This shaft end carries and drives one end of a mower's flail rotor at 3,000 rpm with up to 41 N m, and 60 a year are needed. Counting outward from the end of the rotor tube (75 mm outside, 63 mm bore), it passes a plate with a 58 mm hole from 12 to 24 mm and a 56 mm wide slot in the side plate from 24 to 30 mm, runs in a bearing of 40 mm bore from 32 to 81 mm, and takes a pulley of 30 mm bore from 85 to 121 mm with an 8 × 7 × 28 mm key and an M10 end bolt. Long grass winds round anything that turns here and must be kept from the bearing.

I turn it from one slug of S355, which welds well to the tube. A plug 62.6 mm in diameter and 40 mm long centres it in the bore. Next comes an 84 mm collar, 8 mm thick. It gives the weld a ledge outside the tube, and it covers the 58 mm hole at 4 mm distance, so grass has no straight way to the bearing.

Through the hole and the slot the shaft is 50 mm, with 4 mm clearance all round in the hole and 3 mm in the slot. The 39.98 mm journal begins 2 mm before the bearing, to allow for what welding draws. The step to 29.98 mm at 85 mm is the pulley's stop. The shaft ends at 120 mm, 1 mm inside the pulley, so the end bolt clamps the pulley and not the shaft. Torque is no problem: 41 N m on 30 mm is 8 MPa. The keyseat is milled 4 mm deep.

CAD program (CadQuery, mm):

```python
"""Drive stub."""

import cadquery as cq

HEAD_HALF = 535
ROTOR_TUBE = (75, 6)
ROTOR_HALF = 505
JOURNAL_D = 40
PULLEY_WIDTH = 36
PULLEY_BORE = 30
PULLEY_Y = 590
KEY = (8, 7, 28)


def turned(profile, z=0):
    """Revolves a half section (r, z) about the z of the place."""
    return cq.Workplane("XZ", origin=(0, 0, z)).polyline(profile).close().revolve(360, (0, 0), (0, 1))


def blind_thread(z, d, depth):
    """A tapped hole, and the tap drill's run-out with its point."""
    core = {8: 6.8, 10: 8.5, 12: 10.2}[d] / 2
    return turned([(0, 0), (d / 2, 0), (d / 2, -depth), (core, -depth), (core, -depth - 5), (0, -depth - 5 - 0.6 * core)], z)


STUB_PLUG, STUB_THREAD = 40, (10, 26)
BEARING_SEAT = HEAD_HALF - ROTOR_HALF  # along a stub, from the tube's end; it starts 2 before the inner ring, for what welding draws
PULLEY_SEAT = (PULLEY_Y - ROTOR_HALF, PULLEY_Y + PULLEY_WIDTH - 1 - ROTOR_HALF)


def stub_profile():
    """z = 0 is the tube's end. The collar keeps grass from the bearing."""
    plug, journal, seat = ROTOR_TUBE[0] / 2 - ROTOR_TUBE[1] - 0.2, JOURNAL_D / 2 - 0.01, PULLEY_BORE / 2 - 0.01
    return [
        (0, -STUB_PLUG), (plug - 2, -STUB_PLUG), (plug, 2 - STUB_PLUG), (plug, 0),
        (42, 0), (42, 7), (41, 8), (25, 8), (25, BEARING_SEAT),
        (journal, BEARING_SEAT), (journal, PULLEY_SEAT[0] - 1), (journal - 1, PULLEY_SEAT[0]),
        (seat, PULLEY_SEAT[0]), (seat, PULLEY_SEAT[1] - 1), (seat - 1, PULLEY_SEAT[1]), (0, PULLEY_SEAT[1]),
    ]


KEY_FLOOR = PULLEY_BORE / 2 - 4


def keyseat(z):
    return cq.Workplane("YZ", origin=(KEY_FLOOR, 0, z)).slot2D(KEY[2], KEY[0], 90).extrude(KEY[1])


def make_drive_stub():
    return (
        turned(stub_profile())
        .cut(keyseat(sum(PULLEY_SEAT) / 2))
        .cut(blind_thread(PULLEY_SEAT[1], *STUB_THREAD))
    )


result = make_drive_stub()
```
